Stator sheet for a brushless motor with the rotor outside. Sheets are stacked, bonded, coated and then wound. All sizes are about the motor's axis.

Inside, the stack is bonded on a 5 mm tube. Outside, twelve magnets turn on an 11.36 mm inner diameter and are 3.2 mm long; the stack should match that length. The winding has nine coils, one on each tooth, of 17 turns of 0.2 mm wire, laid in through the slot mouths. The coating adds 0.1 mm to every slot wall. During bonding, a mandrel through the bore must line the sheets up in angle.

The motor runs at up to 58,000 rpm, so the iron sees 5,800 Hz. The thinnest electrical sheet that we can buy is 0.35 mm. We need 72,000 a year, 36 for each aircraft.

At 5,800 Hz eddy currents heat the iron, so I take the thinnest sheet on offer: 0.35 mm M270-35A. Nine make 3.15 mm. It still runs warmer than thinner sheet would.

The outside is 11 mm, which leaves a 0.18 mm air gap. The bore is 5.05 mm, for adhesive on the tube. Teeth are 1.1 mm wide. Each tooth's flux splits two ways, so the yoke needs half of that; it has 0.67 mm under the slots and less only beside the keyway. A slot has about 3.2 mm² before coating, and 34 wires of 0.2 mm fill 1.07 mm² of it. The mouth is 0.9 mm, or 0.7 mm once coated, which passes the wire easily.

A keyway 0.6 mm wide and 0.25 mm deep fits the mandrel. It lies behind a tooth, so the thin yoke under the slots stays whole. From the keyway's corners to the nearest slots 0.52 mm of iron is left, a little under the 0.55 mm that half a tooth's flux needs. The flux there is about 5% denser than in the tooth, but only for a few tenths of a millimetre at one tooth of nine, so I accept it.

At 72,000 a year a progressive die is right. The tooth tips are 0.43 mm at the mouth, thicker than the sheet, so they punch cleanly.

CAD program (CadQuery, mm):

```python
"""Lamination."""

import math
import cadquery as cq

STATOR_D = 11
STATOR_BORE = 5.05
YOKE_D = 6.5
LAMINATION_T = 0.35
TEETH, TOOTH_W, SHOE_AT, SLOT_MOUTH = 9, 1.1, 4.9, 0.9
KEYWAY = (0.6, 0.25)  # width and depth; it lines the laminations up on the stacking mandrel


def turned(x, y, degrees):
    """A point turned about the origin."""
    a = math.radians(degrees)
    return x * math.cos(a) - y * math.sin(a), x * math.sin(a) + y * math.cos(a)


def slot_corners():
    """One winding slot of the lamination, on the x axis, from its mouth round to its mouth."""
    half = 180 / TEETH
    root = turned(math.sqrt(YOKE_D ** 2 - TOOTH_W ** 2) / 2, -TOOTH_W / 2, half)
    neck = turned(SHOE_AT, -TOOTH_W / 2, half)
    horn_x = neck[0] + (neck[1] - SLOT_MOUTH / 2) * math.tan(math.radians(half))
    side = [root, neck, (horn_x, SLOT_MOUTH / 2), (STATOR_D / 2 + 0.2, SLOT_MOUTH / 2)]
    return side[::-1] + [(x, -y) for x, y in side]


# the root and neck corners of the slot are rounded, the horns stay sharp
slot = (
    cq.Workplane("XY")
    .polyline(slot_corners())
    .close()
    .extrude(LAMINATION_T)
    .edges("|Z")
    .filter(lambda e: e.Center().x < SHOE_AT)
    .fillet(0.2)
)

lamination = (
    cq.Workplane("XY")
    .circle(STATOR_D / 2)
    .circle(STATOR_BORE / 2)
    .extrude(LAMINATION_T)
)
keyway = (
    cq.Workplane("XY")
    .center(-STATOR_BORE / 2, 0)
    .rect(2 * KEYWAY[1], KEYWAY[0])
    .extrude(LAMINATION_T)
)
lamination = lamination.cut(keyway)
for i in range(TEETH):
    lamination = lamination.cut(slot.rotate((0, 0, 0), (0, 0, 1), i * 360 / TEETH))

result = lamination
```
